A sheet-steel switch box, open at the top, needs a stiff frame for its gasketed lid to screw down on. The box measures 269.7 mm between its side walls and 677.3 mm between its end plates. The frame's top lies flush with the walls' upper edge.

Above it come a foam gasket, squeezed from 7 to 5 mm, and a folded lid held by M6 screws. Each screw passes a spacer 10 mm in outside diameter that must stand fully on the frame. The lid and gasket will copy your hole pattern.

A switch 120 mm across and about 405 mm long, with its coupling and plug, goes in through the opening, and a fitter wires the box with both hands. The frame stays in the box for good. It works outdoors, painted. Two needed yearly.

The walls are too thin to tap or to seal against, so the frame supplies both the thread and a flat face. I use S235 plate, 6.35 mm thick, which welds readily to the box and gives an M6 screw about one diameter of thread.

Outside it is 677 × 269.4 mm, 0.3 mm smaller than the box each way, so it drops in for welding. The frame is 22 mm wide. A 10 mm spacer on its centre line then has 6 mm of steel on either side, and the gasket has an unbroken path round it. The opening stays 633 × 225 mm, ample for the switch and two hands.

Eight holes, four along each long side, sit 218 mm apart, with the end ones in the corners. The short sides need no further screws.

Laser cutting gives the whole outline in one run. The threads are cut after welding, so heat cannot distort them.

The model, in build123d:

```python
"""Box rim."""

from build123d import *

BOX_L = 690
BOX_W = 275
SHEET_T = 2.66
RIM_T = 6.35
RIM_W = 22
BOX_GAP = 0.15
RIM_L, RIM_WIDTH = BOX_L - 2 * (RIM_T + BOX_GAP), BOX_W - 2 * (SHEET_T + BOX_GAP)
LID_HOLES = [((RIM_L - RIM_W) * (i / 3 - 0.5), side * (RIM_WIDTH - RIM_W) / 2) for i in range(4) for side in (-1, 1)]
CUT = Mode.SUBTRACT


def rim_outline():
    with BuildSketch() as frame:
        RectangleRounded(RIM_L, RIM_WIDTH, 2)
        RectangleRounded(RIM_L - 2 * RIM_W, RIM_WIDTH - 2 * RIM_W, 10, mode=CUT)
    return frame.sketch


with BuildPart() as rim:
    extrude(rim_outline(), RIM_T)
    with Locations(*[(x, y, RIM_T) for x, y in LID_HOLES]):
        Hole(3)

result = rim.part
```
